- Holds the shape of a drone's tapering tail cone, between the rear bay and the tail.
- Datum: x from the centreline, y aft from the wing's leading edge, z up from the tail's ground pads. The front face lies at y 1130.
- The two fuselage halves close round it and are bonded to its edge. Skin: 1.2 mm.
- Outer hull at y 1130: half width 97, belly z 204, widest line z 293, deck z 348; the section is a superellipse of exponent 2.3. Going aft, the belly rises 0.3 mm per mm and each side closes in by 0.12.
- Motor, servo and antenna leads pass within x ±40, z 260 to 322.
- The skin around it carries the tail's loads and 45 N of propeller thrust.
- One per aircraft, 150 a year.

The skin carries the load; this piece only has to keep its section from flattening. A flat ring of 3 mm plywood does that, laser-cut with no tool.

The ring is 14 mm wide. It keeps about a third of a full disc's area, and its opening runs from about z 220 to 332, so all leads pass without holes of their own.

A laser cuts the edge square, but the hull tapers. The outline is therefore taken at the rear, narrower face, 1.3 mm inside the hull: the skin and a 0.1 mm glue line. At the front face the gap at the belly grows by 3 × 0.3 = 0.9 mm, which glue fills. Cut to the front face instead, the ring would hold the halves apart.

The part in CadQuery (millimetres):

```python
"""Cone bulkhead. Its front face lies on y = 0, which is y 1130 on the aircraft; x and z are the aircraft's."""

import math
from functools import cache
import cadquery as cq

BOND = 0.1  # glue line
PLY = 3
SKIN = 1.2
LINING = SKIN + BOND  # ribs and fittings begin so far under the outer face
HULL = [(-510, 7, 153, 160, 167, 2), (-503, 24, 137, 160, 182, 2), (-485, 46, 117, 162, 203, 2.1), (-450, 75, 95, 168, 232, 2.2),
        (-390, 108, 73, 178, 268, 2.3), (-300, 138, 56, 190, 302, 2.3), (-200, 157, 48, 202, 325, 2.3), (-80, 166, 45, 212, 340, 2.3),
        (60, 169, 45, 217, 347, 2.3), (300, 168, 47, 220, 350, 2.3), (535, 160, 65, 227, 351, 2.3), (740, 142, 100, 242, 351, 2.3),
        (900, 123, 138, 261, 350, 2.3), (1110, 99, 198, 291, 348, 2.3), (1250, 81, 238, 305, 346, 2.2), (1400, 52, 266, 308, 343, 2.1),
        (1490, 33, 276, 309, 342, 2)]
NOSE_Y = HULL[0][0]
STERN_Y = HULL[-1][0]
BULKHEADS, CONE_RIM = (-385, -160, 418, 900, 1130), 14  # front faces; width of the last, which is a ring


def between(a, b, x):
    """The row at x on the straight line from row a to row b."""
    f = (x - a[0]) / (b[0] - a[0])
    return [u + (v - u) * f for u, v in zip(a, b)]


def faired(rows, count):
    """Rows at even steps on fair curves through the given ones, which never overshoot them."""
    steps = [math.hypot(b[0] - a[0], b[1] - a[1]) for a, b in zip(rows, rows[1:])]
    rates = [[(v - u) / h for u, v in zip(a, b)] for a, b, h in zip(rows, rows[1:], steps)]
    slopes = [rates[0], *([2 * p * q / (p + q) if p * q > 0 else 0 for p, q in zip(a, b)] for a, b in zip(rates, rates[1:])), rates[-1]]
    out = []
    for i in range(count):
        s, k = i * sum(steps) / (count - 1), 0
        while k < len(steps) - 1 and s > steps[k]:
            s, k = s - steps[k], k + 1
        t, h = s / steps[k], steps[k]
        out.append([(1 + 2 * t) * (1 - t) ** 2 * a + t * (1 - t) ** 2 * h * p + t * t * (3 - 2 * t) * b + t * t * (t - 1) * h * q
                    for a, b, p, q in zip(rows[k], rows[k + 1], slopes[k], slopes[k + 1])])
    return out


@cache
def finely(rows):
    return faired(rows, 300)


def row_at(rows, x):
    fine = finely(tuple(rows))
    return next(between(a, b, x) for a, b in zip(fine, fine[1:]) if b[0] >= x - 1e-6)


def hull_point(row, angle):
    y, half, belly, widest, deck, full = row
    c, s = math.cos(math.radians(angle)), math.sin(math.radians(angle))
    r = (abs(c) ** full + abs(s) ** full) ** (-1 / full)
    return (half * r * c, widest + (deck - widest if s > 0 else widest - belly) * r * s)


def inset(y, wall):
    """The hull's row at y, a wall further in."""
    ahead, row, behind = (row_at(HULL, min(max(v, NOSE_Y), STERN_Y)) for v in (y - 2, y, y + 2))
    half, keel, deck = (wall * math.hypot(1, (behind[i] - ahead[i]) / (behind[0] - ahead[0])) for i in (1, 2, 4))
    return (y, row[1] - half, row[2] + keel, row[3], row[4] - deck, row[5])


def bulkhead_outline(sheet, y, rim=0.0):
    """Draws arcs that follow the shell at the narrower face of the bulkhead at y, or lie a rim further in."""
    row = inset(y if y < 0 else y + PLY, LINING + rim)
    points = [hull_point(row, 7.5 * k) for k in range(49)]
    sheet = sheet.moveTo(*points[0])
    for k in range(0, 48, 2):
        sheet = sheet.threePointArc(points[k + 1], points[k + 2])
    return sheet.close()


k = 4
sheet = cq.Workplane("XZ", origin=(0, PLY, 0))
sheet = bulkhead_outline(sheet, BULKHEADS[k])
sheet = bulkhead_outline(sheet, BULKHEADS[k], CONE_RIM)

result = sheet.extrude(PLY)
```
